- Upper half of the clamp that holds a drone arm's inner end between two body plates.
- Datum: clamp centre on the arm's axis, x along the arm, z up.
- Arm: tube 30 mm outside, 1.5 mm wall, with a 3.4 mm hole in its top at x = 0.
- Below: a half clamp whose face stops 0.5 mm under the axis, with M3 threads at x = ±16, y = ±20.
- Above: a plate whose underside is at z = 20. Four M3 screws come down through it into the lower half, and a fifth, at the centre, must lock the arm through its hole.
- Worst load: 60 N m lifting the arm's outer end.
- Room: 50 mm along the arm, 70 mm across.
- 1,200 a year, outdoors.

Every feature except the holes runs along the arm, so the cap is sawn from a 6063-T6 extrusion, 40 mm a piece, then drilled, tumbled and anodised.

The section is a half ring with a 2.5 mm wall and three 7 mm columns that reach the plate at z = 20. The outer two guide the clamp screws through 3.4 mm holes. The middle one backs the crown of the ring and gives the locking screw 5 mm of M3 thread above the tube; its tip then enters the arm's hole.

The cap ends 0.5 mm above the axis. With the lower half that leaves a 1 mm gap, so the screws squeeze the tube before the halves can meet.

The screw rows are 32 mm apart: 60 N m / 32 mm is 1.9 kN on a pair, or about 190 MPa in each M3.

The model, in OpenSCAD:

```openscad
// Root cap.

$fn = 96;

SPLIT = 0.5;  // each half of a tube clamp stops so far short of the tube's axis
CLEAR_M3 = 3.4;
PLATE_Z = 20;
ROOT_L = 40;
ROOT_W = 47;
ROOT_WALL = 2.5;
ROOT_COLUMN = 7;
ROOT_SCREWS = [for (x = [-16, 16], y = [-20, 20]) [x, y]];
TUBE_D = 30;
FILLET = 0.6;

module holes(d, places, z0 = -100, z1 = 100) {
    for (p = places)
        translate([p[0], p[1], z0])
            cylinder(d = d, h = z1 - z0);
}

// Rounds the outer and the inner corners of a profile.
module rounded(r) {
    offset(r = r) offset(delta = -r)
        offset(r = -r) offset(delta = r)
            children();
}

// The extrusion of both root clamp halves: a half ring, two screw columns and a crown rib.
module root_section() {
    rounded(FILLET)
        intersection() {
            difference() {
                union() {
                    circle(d = TUBE_D + 2 * ROOT_WALL);
                    for (i = [-1, 0, 1])
                        translate([i * (ROOT_W - ROOT_COLUMN) / 2, 0])
                            square([ROOT_COLUMN, 2 * PLATE_Z], center = true);
                }
                circle(d = TUBE_D);
            }
            translate([-ROOT_W, SPLIT])
                square([2 * ROOT_W, 2 * PLATE_Z]);
        }
}

difference() {
    rotate([90, 0, 90])
        linear_extrude(height = ROOT_L, center = true)
            root_section();
    holes(CLEAR_M3, ROOT_SCREWS);
    holes(3, [[0, 0]]);  // retaining screw
}
```
